- Frames the battery opening under a toy drone and keeps the hatch's hinge in place.
- All heights from the seam of the drone's body, z up, x forward, origin at the centre.
- Body plate above: flat at z -1.9. Three 3.2 mm bosses hang from it to z -4.8 at radius 22.3, at 30°, 150° and 270°, with pilots for 1.4 x 4 mm screws with 2.7 mm heads.
- Hatch: 41 mm disc, its back at z -5.7. Hinge pins 1.4 mm thick, 7.2 mm over both ends, at x -22, z -5.7; knuckle 4 mm wide. It swings 188°. At the front its latch catches behind the ring's edge at z -5.45.
- Two posts on the body plate end at z -4.88 above the pins.
- A 25 x 31 mm cell passes through.
- Stay within 27 mm radius.
- Yearly need: 100,000.

The hinge decides the shape. The pins have to go in, yet not come out, and I want a mould without side cores. So the pockets are 1.65 mm slots, open upward: the hatch is laid on the body, the ring goes over it, and the body's posts close the slots.

The ring is a shallow bowl with a 1 mm skin, 25.6 mm in radius at its foot, injection moulded in ABS. Its opening is 41.5 mm, which leaves the hatch 0.25 mm all round and passes the cell, whose half diagonal is at most 19.9 mm. The skin's upper face lies at z -5.7, so the latch has 0.25 mm of play.

Three sunken seats take the screw heads, with 1 mm of plastic under each; 3 mm of thread remains in the body's bosses. Behind the hinge a 13 mm wide relief in the flank makes room for the open hatch. A small lip at the front gives the thumb something to push from.

CAD program (CadQuery, mm):

```python
"""Belly ring."""

import math
import cadquery as cq

WALL = 1.0
DRAFT = 1.5
CLEAR_D = 1.6
BOSS_D = 3.2
SEAT_BOSS_D = 4.8
RING_SCREW_R, RING_SCREW_ANGLES, RING_SEAT_Z = 22.3, (30, 150, 270), -5.8
PLATE_H = 1.9
RING_FOOT_R, RING_SHOULDER, RING_CROWN_R, RING_Z = 25.6, (24.7, -4.8), 21.6, -6.7
HATCH_R, HATCH_GAP = 20.5, 0.25
HATCH_Z = RING_Z + WALL
LUG_ANGLES = (60, 120, 240, 300)
LUG_W = 6.5
RING_LUG_R = 22.2
RING_LUG_Z = -7.1
HINGE_X, KNUCKLE_D, KNUCKLE_W, EAR_D, EAR_W = -22, 3.2, 4, 3.4, 2.5
PIN_D = 1.4
PIN_L = 1.6
HINGE_PLAY = 0.25
KNUCKLE_PLAY = 0.5
RELIEF_W, RELIEF_Z, NECK_RELIEF_Z = 13, -4, -3.3  # room for the open hatch in the ring's flank
THUMB_Z, THUMB_LIP_L, THUMB_LIP_W = -7.8, 2.6, 7.4
OPENING_R = HATCH_R + HATCH_GAP


def turned(part, angles):
    copies = [part.rotate((0, 0, 0), (0, 0, 1), a).val() for a in angles]
    return cq.Workplane(obj=cq.Compound.makeCompound(copies))


def peg(x, y, d, z0, z1, draft=DRAFT):
    """A round boss or core pin, d across at z1 and wider by its draft at its root z0."""
    root = d + 2 * abs(z1 - z0) * math.tan(math.radians(draft))
    return (
        cq.Workplane("XZ")
        .polyline([(0, z0), (root / 2, z0), (d / 2, z1), (0, z1)])
        .close()
        .revolve(360, (0, 0, 0), (0, 1, 0))
        .translate((x, y, 0))
    )


def block(x, y, length, width, z0, z1, draft=DRAFT):
    """A rib or a blade of steel, length by width at z1 and wider by its draft at its root z0."""
    more = 2 * abs(z1 - z0) * math.tan(math.radians(draft))
    return (
        cq.Workplane("XY", origin=(x, y, z0))
        .rect(length + more, width + more)
        .workplane(offset=z1 - z0)
        .rect(length, width)
        .loft(ruled=True)
    )


def ring_body(inset):
    """The belly ring as a full bowl; with inset, the room in it."""
    foot = (RING_FOOT_R - inset, -PLATE_H)
    shoulder = (RING_SHOULDER[0] - 0.85 * inset, RING_SHOULDER[1] + 0.5 * inset)
    crown = (RING_CROWN_R, RING_Z + inset)
    return (
        cq.Workplane("XZ")
        .spline([foot, shoulder, crown], tangents=[(-0.1, -1), (-1, 0)])
        .lineTo(0, RING_Z + inset)
        .lineTo(0, -PLATE_H)
        .close()
        .revolve(360, (0, 0, 0), (0, 1, 0))
    )


def hinge_barrel(d, width, z):
    """A barrel on the hinge line, run on square to height z."""
    profile = (
        cq.Sketch()
        .push([(HINGE_X, HATCH_Z)])
        .circle(d / 2)
        .reset()
        .push([(HINGE_X, (HATCH_Z + z) / 2)])
        .rect(d, z - HATCH_Z)
        .reset()
        .clean()
    )
    return cq.Workplane("XZ", origin=(0, width / 2, 0)).placeSketch(profile).extrude(width)


def hatch_relief(grow):
    """What the open hatch and its neck need of the ring's flank, grown by that much."""
    x = HINGE_X - KNUCKLE_D / 2 - 2
    return block(x - 0.15, 0, 4 + 2 * grow, RELIEF_W + 2 * grow, THUMB_Z, RELIEF_Z + grow, 3).union(
        block(x - 0.15, 0, 3.6 + 2 * grow, KNUCKLE_W + 3 * HINGE_PLAY + 2 * grow, RELIEF_Z - WALL, NECK_RELIEF_Z + grow, 3)
    )


def make_belly_ring():
    post_z = RING_SEAT_Z + WALL
    room = (
        ring_body(WALL)
        .cut(hinge_barrel(EAR_D, KNUCKLE_W + 2 * EAR_W, HATCH_Z + 1.4))
        .cut(block(HINGE_X - 3.1, 0, 4, RELIEF_W + 2 * WALL, RING_Z, NECK_RELIEF_Z + 0.8))
        .cut(turned(peg(RING_SCREW_R, 0, BOSS_D + 2 * WALL, RING_Z, post_z + WALL), RING_SCREW_ANGLES))
    )
    lug = block((HATCH_R + RING_LUG_R) / 2 - 0.5, 0, RING_LUG_R - HATCH_R + 1, LUG_W - 0.6, RING_Z + 0.6, RING_LUG_Z, 25)
    thumb_lip = (  # the lip that the thumb pushes off from
        cq.Workplane("XY", origin=(HATCH_R, 0, HATCH_Z))
        .ellipse(THUMB_LIP_L + 0.5, THUMB_LIP_W / 2 + 0.5)
        .workplane(offset=THUMB_Z + 0.3 - HATCH_Z)
        .ellipse(THUMB_LIP_L - 0.4, THUMB_LIP_W / 2 - 0.3)
        .loft()
    )
    screw_hole = cq.Workplane("XY", origin=(RING_SCREW_R, 0, post_z)).circle(CLEAR_D / 2).extrude(-2 * WALL)
    opening = cq.Workplane("XY").circle(OPENING_R).extrude(-10)
    notch = (  # notch for the knuckle
        cq.Workplane("XY", origin=(HINGE_X + WALL, 0, -PLATE_H))
        .rect(KNUCKLE_D + 2 * WALL + 2 * KNUCKLE_PLAY, KNUCKLE_W + HINGE_PLAY)
        .extrude(-8)
    )
    return (
        ring_body(0)
        .union(hinge_barrel(EAR_D, KNUCKLE_W + 2 * EAR_W, HATCH_Z + WALL))
        .union(turned(lug, LUG_ANGLES))
        .union(thumb_lip)
        .union(turned(peg(RING_SCREW_R, 0, BOSS_D + 2 * WALL, -PLATE_H, RING_SEAT_Z, 3), RING_SCREW_ANGLES))
        .cut(turned(peg(RING_SCREW_R, 0, SEAT_BOSS_D - 0.8, THUMB_Z, RING_SEAT_Z, 10), RING_SCREW_ANGLES))
        .cut(room)
        .cut(turned(peg(RING_SCREW_R, 0, BOSS_D + 0.3, -PLATE_H, post_z, 3), RING_SCREW_ANGLES))
        .cut(turned(screw_hole, RING_SCREW_ANGLES))
        .cut(opening)
        .cut(hinge_barrel(PIN_D + HINGE_PLAY, KNUCKLE_W + 2 * PIN_L + HINGE_PLAY, -PLATE_H))
        .cut(notch)
        .cut(hatch_relief(0))
    )


result = make_belly_ring()
```
